Design the lower housing of a waterproof micro servo, 100,000 a year, to pass a 24 x 12.5 mm cut-out. From the middle of its underside, z up, three vertical axes lie at x = -5.6, -0.1 and 5.6: a motor (10 mm can, 8 mm over flats facing x, 12 long, 4 mm nose) hanging from z = 14.6; a 1 mm gear pin with its foot at z = 13; and a 3 mm bearing bush pressed in from below, with a 4 mm flange. That bush takes 42 N sideways. An 8 x 3.2 mm keyed sensor hangs below it from z = 13.45. A 9.44 mm wheel turns on the pin from z = 15.65. A second gear turns above the bush, on the same axis, and needs a 5 mm thrust seat at z = 16.9 that clears this wheel. The cover seats at z = 16.3, with 1.2 mm screws from above at (-10, ±4.5) and from below at (9.8, ±4.3). An 18.2 x 9.8 mm board, its middle at x = -1, lies at z = 1.6 to 2.4 over a bonded cap. The lead's grommet needs a 4.2 x 2 mm notch in the +x end, centred at z = 2.35.

The gears mesh only if the three axes keep their distances, wet or dry, so all three seats sit in one 0.9 mm deck moulded with the walls. PBT with 30% glass hardly swells in water and is stiff. Injection moulding suits the volume and forms the ribs and posts for nothing extra.

The gate lies in the motor's seat, which is moulded shut. One jig then opens that seat and finishes the other two, so moulding shrinkage does not set the centres. The pin's hole is blind, with a boss under it, so the pin cannot drop.

The motor's pocket scallops the long walls to about 0.8 mm, which lets a 10 mm can into a 12 mm case. Six ribs end at z = 2.4 and seat the board. Corner posts give the upper screws 1 mm pilots and let the long ones through. A rim inside the outer wall enters the cover, leaving a step where sealant can lie. Walls draft 0.5°.

The model, in CadQuery:

```python
"""Case. The middle of the housing. Its deck carries motor, potentiometer, gear pin and spindle bush."""

import math
import cadquery as cq

DRAFT = 0.5  # degrees, on the mouldings
PLAY, END_FLOAT = 0.03, 0.05  # running clearance on the diameter, and under each gear
GLUE_GAP, LAP_PLAY = 0.1, 0.04  # across the glued pockets, and across the cover's lap
CHAMFER, LEAD_IN = 0.1, 0.3
LENGTH, WIDTH, CORNER_R = 23, 12, 1.3  # at the foot of the case and of the cover
WALL, INSIDE_R = 0.9, 0.25
SEAM_Z, SEAM_GAP, FOOT_R = 15.8, 0.2, 0.7  # the seam is a groove that holds the lacquer
RIM_Z, SKIRT_T = 16.3, 0.45  # the cover seats on the rim alone, and its skirt laps it
LABEL_SCREWS = [(-10, side * 4.5) for side in (-1, 1)]  # from above, through the cover into the case
TOWER_SCREWS = [(9.8, side * 4.3) for side in (-1, 1)]  # from below, through the case into the cover
SCREW_HEAD_H = 0.5
SCREW_HOLE_D = 1.3
PILOT_D, PILOT_DEPTH, PILOT_POST_R, HOLE_POST_R = 1, 4, 1.4, 1.65  # the pilots narrow by their draft
RIB_T, RIB_REACH, RIB_XS, END_RIB_Y = 0.9, 0.6, (-0.9, 5.6), 1.6  # they hold motor and potentiometer, and seat the board
CAP_Z = 0.15
CAP_INSET = 0.8
REBATE_Z = 1.1
TOWER_HEAD_Z = CAP_Z + SCREW_HEAD_H
SCREW_SINK_D = 2.3
STAGES = [(0.2, 9, 46, 0.7), (0.2, 10, 47, 0.8), (0.2, 13, 44, 1.2), (0.3, 9, 29, 2.6)]
SHIFT = 0.4  # plus on pinions, minus on wheels
WHEEL_GAP = 0.4  # between wheels that overlap; all end floats together use 0.25 of it
PIN_D = 1
PIN_DEPTH = 2.5
CENTRES = [m * (small + large) / 2 for m, small, large, _ in STAGES]
OUTPUT_X = 5.6
PIN_X = OUTPUT_X - CENTRES[3]
MOTOR_X = PIN_X - CENTRES[0]
DECK_Z, THRUST_PAD_H, PIN_POST_D = 14.6, 0.1, 2.9
DECK_TOP_Z = DECK_Z + WALL
CRESCENT_D, CRESCENT_BORE, RECESS_H = 5, 3.2, 0.2  # the thrust seat, which stands in a recess under the second gear
SPINDLE_POST_D, POCKET_H = 6, 2
WHEEL_Z = [DECK_TOP_Z + THRUST_PAD_H + END_FLOAT + sum(face + WHEEL_GAP for *_, face in STAGES[:k]) for k in range(4)]
SPINDLE_SEAT_D, SPINDLE_BUSH_L, FLANGE_D, FLANGE_T = 3, 1.9, 4, 0.4
SPINDLE_BUSH_Z = DECK_TOP_Z - THRUST_PAD_H - SPINDLE_BUSH_L
MOTOR_D = 10
MOTOR_FLATS = 8
NOSE_D = 4
POT_D = 8
POT_KEY_W = 1.4
POT_Z = SPINDLE_BUSH_Z - END_FLOAT
BOARD_Z = 1.6
BOARD_T = 0.8
BOARD_TOP_Z = BOARD_Z + BOARD_T
NOTCH_Z, NOTCH_W, NOTCH_H, NOTCH_R = 1.35, 4.2, 2, 0.5  # open toward the cap, and low enough to tilt into a 24 x 12.5 bay
GROMMET_LIP, GROMMET_FLANGE_T, NECK_SQUEEZE = 0.8, 1, 0.1
LEAD_Z = NOTCH_Z + NOTCH_H / 2
FLANGE_ROOM_W = NOTCH_W + 2 * GROMMET_LIP + GLUE_GAP
END_WALL_X = LENGTH / 2 - LEAD_Z * math.tan(math.radians(DRAFT))


def tip_diameter(module, teeth, shift):
    return module * (teeth + 2 + 2 * shift)


def flatted(workplane, diameter, flats):
    """A circle with two flats, which face along x."""
    x, y = flats / 2, math.sqrt(diameter**2 - flats**2) / 2
    return (
        workplane.moveTo(-x, y)
        .threePointArc((0, diameter / 2), (x, y))
        .lineTo(x, -y)
        .threePointArc((0, -diameter / 2), (-x, -y))
        .close()
    )


def case_outline(inset=0):
    """The plan of the case, drawn in all round."""
    return cq.Sketch().rect(LENGTH - 2 * inset, WIDTH - 2 * inset).vertices().fillet(CORNER_R - inset)


def drawn_in(z):
    """How far the draft has drawn the case in at a height."""
    return z * math.tan(math.radians(DRAFT))


def level(z):
    return cq.Workplane("XY", origin=(0, 0, z))


def place(shape, z, places):
    """Copies of a shape at points on a level."""
    return level(z).pushPoints(places).eachpoint(lambda loc: shape.moved(loc))


def drafted_pin(diameter, height):
    """An upright round that narrows from its foot by the draft; with a negative height it hangs."""
    return cq.Solid.makeCone(
        diameter / 2,
        diameter / 2 - drawn_in(abs(height)),
        abs(height),
        cq.Vector(0, 0, 0),
        cq.Vector(0, 0, 1 if height > 0 else -1),
    )


def drafted_rib(x, y, length, width, height):
    """A rib that hangs from the deck and narrows by the draft."""
    narrowing = 2 * drawn_in(height)
    return (
        cq.Workplane("XY", origin=(x, y, DECK_Z))
        .rect(length, width)
        .workplane(offset=-height)
        .rect(length - narrowing, width - narrowing)
        .loft()
    )


def lead_in(diameter, size=LEAD_IN):
    """The mouth of a bore that is entered from below."""
    return cq.Solid.makeCone(diameter / 2 + size / 2, diameter / 2, size)


def board_seats():
    """The six ribs whose ends seat the board."""
    side_y, end_x = WIDTH / 2 - WALL - drawn_in(DECK_Z) - RIB_REACH, MOTOR_X - (MOTOR_FLATS + GLUE_GAP) / 2
    height, end_l = DECK_Z - BOARD_TOP_Z, WALL + RIB_REACH / 2
    ribs = [drafted_rib(x, side * (side_y + WALL / 2), RIB_T, WALL, height) for x in RIB_XS for side in (-1, 1)]
    ribs += [drafted_rib(end_x - end_l / 2, side * END_RIB_Y, end_l, RIB_T, height) for side in (-1, 1)]
    return ribs


def case_room(stock=0):
    """The hollow under the deck, open toward the cap: posts, ribs and bosses hang in it"""
    pocket_r = (POT_D + GLUE_GAP) / 2
    room = level(0).placeSketch(case_outline(WALL)).extrude(DECK_Z, taper=DRAFT).edges(">Z").fillet(INSIDE_R / 2)
    # the plan of the cap, with the tongue that shuts the grommet's notch
    rebate = (
        level(0)
        .placeSketch(case_outline(CAP_INSET))
        .extrude(REBATE_Z)
        .union(
            cq.Workplane("XY", origin=(END_WALL_X - WALL, 0, 0)).box(
                WALL, NOTCH_W, REBATE_Z, centered=(False, True, False)
            )
        )
    )
    room = room.union(rebate)
    # corner posts: two short ones take the screws from above, and the long screws pass through the others
    for places, radius, foot in ((LABEL_SCREWS, PILOT_POST_R, RIM_Z - PILOT_DEPTH - WALL), (TOWER_SCREWS, HOLE_POST_R, CAP_Z)):
        room = room.cut(place(drafted_pin(2 * radius, foot - DECK_Z), DECK_Z, places))
    # the motor's pocket scallops the long walls and two of the posts
    widening = 2 * drawn_in(DECK_Z)
    pocket = flatted(cq.Workplane("XY", origin=(MOTOR_X, 0, DECK_Z)), MOTOR_D + GLUE_GAP, MOTOR_FLATS + GLUE_GAP)
    pocket = flatted(
        pocket.workplane(offset=-DECK_Z), MOTOR_D + GLUE_GAP + widening, MOTOR_FLATS + GLUE_GAP + widening
    ).loft()
    room = room.union(pocket)
    for rib in board_seats():
        room = room.cut(rib)
    # the potentiometer's pocket: a rib across the case, and two that take its key
    rib_h = DECK_Z - POT_Z + POCKET_H
    room = room.cut(drafted_rib(OUTPUT_X, 0, RIB_T + 2 * CHAMFER, WIDTH, rib_h))
    for side in (-1, 1):
        y = side * (POT_KEY_W + GLUE_GAP + RIB_T) / 2
        room = room.cut(drafted_rib(OUTPUT_X + pocket_r + WALL, y, 2 * WALL, RIB_T, rib_h))
    room = room.union(level(POT_Z - POCKET_H).moveTo(OUTPUT_X, 0).circle(pocket_r).extrude(POCKET_H))
    room = room.union(place(lead_in(2 * pocket_r), POT_Z - POCKET_H, [(OUTPUT_X, 0)]))
    # bosses for the gear pin and the spindle bush
    room = room.cut(place(drafted_pin(PIN_POST_D, -PIN_DEPTH), DECK_Z, [(PIN_X, 0)]))
    room = room.cut(place(drafted_pin(SPINDLE_POST_D, POT_Z - DECK_Z), DECK_Z, [(OUTPUT_X, 0)]))
    room = room.union(
        level(POT_Z).moveTo(OUTPUT_X, 0).circle(FLANGE_D / 2 + CHAMFER).extrude(SPINDLE_BUSH_Z + FLANGE_T - POT_Z)
    )
    bush_mouth = cq.Solid.makeCone(SPINDLE_SEAT_D / 2 + 2 * CHAMFER, SPINDLE_SEAT_D / 2 - stock, 2 * CHAMFER + stock)
    room = room.union(place(bush_mouth, SPINDLE_BUSH_Z + FLANGE_T, [(OUTPUT_X, 0)]))
    room = room.union(place(lead_in(NOSE_D + PLAY), DECK_Z, [(MOTOR_X, 0)]))
    # the grommet's notch, and room for its inner flange between the posts
    notch = (
        cq.Workplane("XY", origin=(LENGTH / 2 - 2 * WALL, 0, 0))
        .box(3 * WALL, NOTCH_W, NOTCH_Z + NOTCH_H, centered=(False, True, False))
        .edges("|X and >Z")
        .fillet(NOTCH_R)
    )
    flange_room = cq.Workplane("XY", origin=(END_WALL_X - WALL - 2 * GROMMET_FLANGE_T, 0, 0)).box(
        2 * GROMMET_FLANGE_T,
        FLANGE_ROOM_W,
        NOTCH_Z + NOTCH_H + GROMMET_LIP + 2 * NECK_SQUEEZE,
        centered=(False, True, False),
    )
    room = room.union(notch).union(flange_room)
    # the long screws' sinks, and the lower halves of their holes
    room = room.union(level(0).pushPoints(TOWER_SCREWS).circle(SCREW_SINK_D / 2).extrude(TOWER_HEAD_Z))
    return room.union(place(drafted_pin(SCREW_HOLE_D + drawn_in(RIM_Z), RIM_Z / 2), 0, TOWER_SCREWS))


stock = 0

room, wheel_room_r = case_room(stock), tip_diameter(STAGES[0][0], STAGES[0][2], -SHIFT) / 2 + 2 * CHAMFER
case = level(0).placeSketch(case_outline()).extrude(SEAM_Z - SEAM_GAP, taper=DRAFT).edges("<Z").fillet(FOOT_R)
# the rim enters the cover's skirt, round a shallow well for the first gear
rim = level(SEAM_Z - SEAM_GAP).placeSketch(case_outline(SKIRT_T + LAP_PLAY / 2)).extrude(RIM_Z - SEAM_Z + SEAM_GAP)
case = case.union(rim).edges(">Z").chamfer(CHAMFER)
well_h = RIM_Z - DECK_TOP_Z
well = (
    level(DECK_TOP_Z)
    .rect(LENGTH - 2 * (SKIRT_T + WALL), WIDTH - 2 * (SKIRT_T + WALL))
    .extrude(well_h)
    .cut(level(DECK_TOP_Z).pushPoints(LABEL_SCREWS + TOWER_SCREWS).circle(HOLE_POST_R).extrude(well_h))
    .union(level(DECK_TOP_Z).moveTo(PIN_X, 0).circle(wheel_room_r).extrude(well_h))
)
case = case.cut(well)
# thrust seats: a pad under the first gear, and a crescent beside it under the second gear and the output
case = case.union(level(DECK_TOP_Z).moveTo(PIN_X, 0).circle(PIN_POST_D / 2).extrude(THRUST_PAD_H))
crescent_h = WHEEL_Z[1] + RECESS_H - END_FLOAT - DECK_TOP_Z
crescent = (
    level(DECK_TOP_Z)
    .pushPoints([(OUTPUT_X, 0)])
    .circle(CRESCENT_D / 2)
    .extrude(crescent_h)
    .cut(level(DECK_TOP_Z).moveTo(OUTPUT_X, 0).circle(CRESCENT_BORE / 2).extrude(crescent_h))
    .cut(level(DECK_TOP_Z).moveTo(PIN_X, 0).circle(wheel_room_r).extrude(crescent_h))
)
case = case.union(crescent).cut(room)
# the three shaft seats; the motor's is moulded shut, since the gate lies there
case = (
    case.copyWorkplane(level(DECK_TOP_Z + THRUST_PAD_H))
    .pushPoints([(PIN_X, 0)])
    .cskHole(PIN_D - 2 * stock, PIN_D + 3 * CHAMFER, 60, PIN_DEPTH + THRUST_PAD_H)
)
case = case.cut(level(DECK_TOP_Z).moveTo(OUTPUT_X, 0).circle(SPINDLE_SEAT_D / 2 - stock).extrude(-SPINDLE_BUSH_L))
if not stock:
    case = case.cut(level(DECK_TOP_Z).moveTo(MOTOR_X, 0).circle((NOSE_D + PLAY) / 2).extrude(-WALL))
case = case.cut(place(drafted_pin(PILOT_D, -PILOT_DEPTH), RIM_Z, LABEL_SCREWS))
case = case.cut(
    place(cq.Solid.makeCone(PILOT_D / 2 - CHAMFER, SCREW_HOLE_D / 2, LEAD_IN), RIM_Z - LEAD_IN, LABEL_SCREWS)
)
case = case.cut(place(drafted_pin(SCREW_HOLE_D + drawn_in(RIM_Z), -RIM_Z / 2), RIM_Z, TOWER_SCREWS))

result = case
```
